At the top of its stroke a lift's guide column must stop softly. The column is 25 mm in diameter and ends in a 34 mm head, which rises inside a 36 mm bore until it nears a shoulder. The shoulder's flat face runs from 28 to 36 mm diameter. I want a cushion between head and shoulder. The column's length will be set to suit it, for anything from 4 to 10 mm thick. The drive is a crank close to dead centre, so it can press on by at most 0.97 mm after first contact. There may be traces of oil. The cushion stays with the column's head. Two per robot, 400 a year.

The travel left after contact is fixed at 0.97 mm, so the thickness decides how hard the rubber is squeezed. At 4 mm it would be 24 %; at 6 mm it is 16 %, which keeps the force low without making the column much longer. I choose 6 mm.

The pad is a flat ring. Its 26 mm hole passes over the column with 0.5 mm all round, and its outside matches the 34 mm head, 1 mm clear of the bore. It meets the shoulder over a ring from 28 to 34 mm, about 290 mm². NBR stands the traces of oil. A plain ring needs no mould: it is laser-cut from sheet and glued to the head.

The part in OpenSCAD (millimetres):

```openscad
// Stop pad.

$fn = 96;

LEAD = 0.5;
REST_T = 6;  // the pad's thickness: the crank can squeeze it by 0.97 at most, at dead centre
COLUMN_D = 25;
COLUMN_HEAD_D = 34;

eps = 0.01;

inner = COLUMN_D / 2 + LEAD;

difference() {
    cylinder(h = REST_T, d = COLUMN_HEAD_D);
    translate([0, 0, -eps])
        cylinder(h = REST_T + 2 * eps, r = inner);
}
```
